- Carries a robot's drive wheel and turns it.
- Positions along the axis are from the gearcase's split plane, positive toward the wheel.
- Inner bearing: a plain plastic bore of about 6.1 to 6.2 mm, from -9.2 to -4.
- Gear: plastic, pressed on, 5.92 mm bore, gripping from 4 to 9.
- Outer bearing: bronze bush, 6 mm bore, from 17.8 to 21.8. The shaft is pushed through it from inside, with the gear already on.
- Wheel hub: a square socket that narrows from 4.16 mm at its mouth to 4.02 mm at its end, at 29, then a 2 mm web with the head of an M2.5 × 8 screw on it. Wheel's centre plane at 28.5.
- Load 9 N at the wheel, peak torque 0.2 N m.
- Damp floors.
- 100,000 a year, two for each robot.

At 100,000 a year a short steel pin with a square end is a job for cold heading: the square is formed without cutting, and only the thread is drilled and tapped afterwards. Coated C10C heads easily and stands the damp.

The round part is 5.96 mm. It runs in both bearings and is 0.04 mm over the gear's bore for the press. The shaft reaches from -8.5 to 29.

The square is 4 mm, 5.7 mm over its corners, so it passes through the bush. It starts at 22, just outside the bush, and is 7 mm long. An M2.5 thread in its end holds the wheel; the screw enters 6 mm.

The weakest place is the square's root, with the threaded hole inside. Bending there is 9 N × 6.5 mm = 59 N mm on a section modulus of 6.9 mm³ over the corners, or 9 MPa. The peak torque adds about 200 / (0.208 × 4³) = 15 MPa of shear. Both are far below what the steel bears.

The model, in CadQuery:

```python
"""Wheel shaft."""

import cadquery as cq

SHAFT_D = 6
SHAFT_Z = (-8.5, 29)
SQUARE = 4
SQUARE_L = 7

low, high = SHAFT_Z
radius = SHAFT_D / 2 - 0.02

shaft = (
    cq.Workplane("XY", origin=(0, 0, low))
    .circle(radius)
    .extrude(high - SQUARE_L - low)
    .faces("<Z")
    .edges()
    .chamfer(0.3)
)
square = (
    cq.Workplane("XY", origin=(0, 0, high - SQUARE_L))
    .rect(SQUARE, SQUARE)
    .extrude(SQUARE_L)
)
bore = (
    cq.Workplane("XZ")
    .polyline([(0, high), (1.25, high), (1.25, high - 6.8), (1.025, high - 6.8), (1.025, high - 8), (0, high - 8.6)])
    .close()
    .revolve(360, (0, 0, 0), (0, 1, 0))
)  # M2.5

result = shaft.union(square).cut(bore)
```
